Design the lens over the status lamps of a laboratory instrument. It hides five lamps until they light, and carries their circuit board.

Datum: the middle of the lens's front face, x to the right.
- The panel behind is a blunt ridge along x, 5.8 mm behind the face and 2.7 mm below the middle. From there it falls back 23° upward and 19° downward. Its raised middle is 309 mm wide. A level window through it, 245 × 14 mm, lets the board in; it opens from 7.4 mm above the middle to 8.5 mm below.
- A trim piece begins 13.7 mm below the middle.
- The board is 240 × 12 × 1.6 mm, with its front 8 mm behind the face. Three 2.2 × 6.5 mm tapping screws hold it at x -80, 0 and 92.
- Lamps sit at x -113, -95, -64, 67 and 115. A power button of 8 mm comes through at x 106.

Fingers press and wipe it. No fixing may show at the front. We need 1,000 a year.

The lens must pass light yet look dark when the lamps are off, so it is smoked polycarbonate. Its two-angled seat and built-in posts call for injection moulding.

The outline is two long arcs of 2,000 mm radius, drawn in by tighter ones to round tips. At the panel it is about 306 × 27 mm, inside the 309 mm field and just clear of the trim below. The back edge is cut to the panel's own ridge, so the rim touches all round for the adhesive.

The wall is 2 mm. The sides spread about 5° toward the panel, which frees the moulding, and the inside corner has a 1 mm radius.

Three posts, 4.6 mm across at their mouths, end 8 mm behind the face and seat the board. Their 1.8 mm bores are 6 mm deep. The screws enter 6.5 - 1.6 = 4.9 mm, and 2 mm of unbroken face remains in front. The button's hole is 8.4 mm, 0.2 mm clear all round.

CAD program (build123d, mm):

```python
"""Lens. Smoked, so that the lamps shine through it."""

import math
from build123d import *

X, Y, Z = Vector(1, 0, 0), Vector(0, 1, 0), Vector(0, 0, 1)
ORIGIN = Vector(0, 0, 0)  # the middle of the lens's front face, with y up the face and z out of it; only panel_body is built about the casing's own origin, on the bench
CUT = Mode.SUBTRACT
STAND = (Align.CENTER, Align.CENTER, Align.MIN)
WIDTH = 445
HEIGHT = 355
COLUMN_Y = 32.5
PANEL_Z, CREASE, SLOPE_TOP_Y = 240, (10, 335), 32
BLEND = 1.2  # round the front of the upper panel
COVE = 0.5  # the radius of a moulding's inside corners, as a share of its wall
BROW_W = 309
BROW_H = 1
LENS_H, LENS_TILT, LENS_WALL, LENS_AT = 25, 25, 2, (0, 6, 341)
LENS_ARCS = ((2000, 3.45), (170, 9.6))  # radius and degrees from the middle
BUTTON_X, BUTTON_D = 106, 8
INDICATOR_DEPTH = 8
INDICATOR_XS = (-80, 0, 92)


def grid(xs, ys, zs, origin=ORIGIN):
    """Every point with one of these x, y and z; each is a number or several."""
    xs, ys, zs = (v if isinstance(v, (tuple, list)) else (v,) for v in (xs, ys, zs))
    return [origin + Vector(x, y, z) for x in xs for y in ys for z in zs]


LEAN = math.degrees(math.atan2(CREASE[0], CREASE[1] - PANEL_Z))
LENS_PLACE = Pos(LENS_AT) * Rot(90 - LENS_TILT, 0, 0)


def facing(spot, way, x_dir=None):
    return Location(Plane(origin=spot, x_dir=x_dir, z_dir=way))


def rods(spots, way, d, length, mode=Mode.ADD, draft=0):
    """A round from each spot along way; with draft it narrows toward its far end."""
    with Locations(*[facing(spot, way) for spot in spots]):
        if draft:
            Cone(d / 2, d / 2 - length * math.tan(math.radians(draft)), length, align=STAND, mode=mode)
        else:
            Cylinder(d / 2, length, align=STAND, mode=mode)


def disc(d, zs, at=(0, 0), mode=Mode.ADD):
    rods([Vector(*at, zs[0])], Z, d, zs[1] - zs[0], mode)


def outline(plane, points, radius=0):
    with BuildSketch(plane) as sketch:
        Polygon(*points, align=None)
        if radius:
            fillet(sketch.vertices(), radius)
    return sketch.sketch


def drafted(plane, width, height, depth, draft, radius=0, mode=Mode.ADD):
    """A box about the plane's origin that narrows along the plane's normal."""
    with BuildSketch(plane) as sketch:
        RectangleRounded(width, height, radius) if radius else Rectangle(width, height)
    extrude(sketch.sketch, depth, taper=draft, mode=mode)


def across(points, half, mode=Mode.ADD):
    """A side profile of (y, z) points, run along x to both sides."""
    extrude(outline(Plane.YZ, points), half, both=True, mode=mode)


def panel_body(inset=0):
    """The upper panel's outside, or what lies so far within it; the inside runs on past the open back."""
    back = COLUMN_Y + (2 if inset else 0)
    rise = (HEIGHT - CREASE[1]) / (SLOPE_TOP_Y - CREASE[0])
    lean = math.tan(math.radians(LEAN))

    def side_view(lift):
        drop = inset * math.hypot(1, rise) - lift
        run = (inset - drop * lean) / (1 - lean * rise)
        foot = PANEL_Z + inset
        return [(back, foot), (inset + (inset + 0.5) * lean, foot + 0.5), (CREASE[0] + run, CREASE[1] - drop + run * rise), (back, CREASE[1] - drop + (back - CREASE[0]) * rise)]

    with BuildPart() as part:
        across(side_view(0), WIDTH / 2)
        across(side_view(BROW_H), BROW_W / 2 - inset)
        drafted(Plane((0, back, HEIGHT - 100), X, -Y), WIDTH - 2 * inset, 200, 40, 0.6, mode=Mode.INTERSECT)
        edges = part.edges().filter_by(lambda edge: edge.center().Y < back - 1)
        fillet(edges.filter_by(lambda edge: abs(edge.center().X) > BROW_W / 2 + 1 or edge.center().Z < PANEL_Z + inset + 1), COVE * inset or BLEND)
    return part.part


def lens_body(inset=0):
    """Two long arcs, drawn in by tighter ones to a round tip; the sides spread toward the panel."""
    levels = ((inset, -inset), (22, 2 - inset)) if inset else ((0, -1), (1, 0), (22, 2))
    with BuildPart() as part:
        for depth, grow in levels:
            with BuildSketch(Plane.XY.offset(-depth)):
                with BuildLine():
                    crown = JernArc((0, LENS_H / 2 + grow), -X, LENS_ARCS[0][0] + grow, LENS_ARCS[0][1])
                    shoulder = JernArc(crown @ 1, crown % 1, LENS_ARCS[1][0] + grow, LENS_ARCS[1][1])
                    turn = 90 - LENS_ARCS[0][1] - LENS_ARCS[1][1]
                    JernArc(shoulder @ 1, shoulder % 1, (shoulder @ 1).Y / math.sin(math.radians(turn)), turn)
                    mirror(about=Plane.XZ)
                    mirror(about=Plane.YZ)
                make_face()
        loft(ruled=True)
        if inset:
            fillet(part.edges().group_by(Axis.Z)[-1], COVE * inset)
    return part.part


with BuildPart() as part:
    add(lens_body())
    add(lens_body(LENS_WALL), mode=CUT)
    add(LENS_PLACE.inverse() * panel_body(), mode=CUT)
    seats = grid(INDICATOR_XS, 0, -INDICATOR_DEPTH)
    rods(seats, Z, 4.6, INDICATOR_DEPTH - 1, draft=-1)
    rods(seats, Z, 1.8, INDICATOR_DEPTH - LENS_WALL, CUT)
    disc(BUTTON_D + 0.4, (-3, 1), (BUTTON_X, 0), CUT)

result = part.part
```
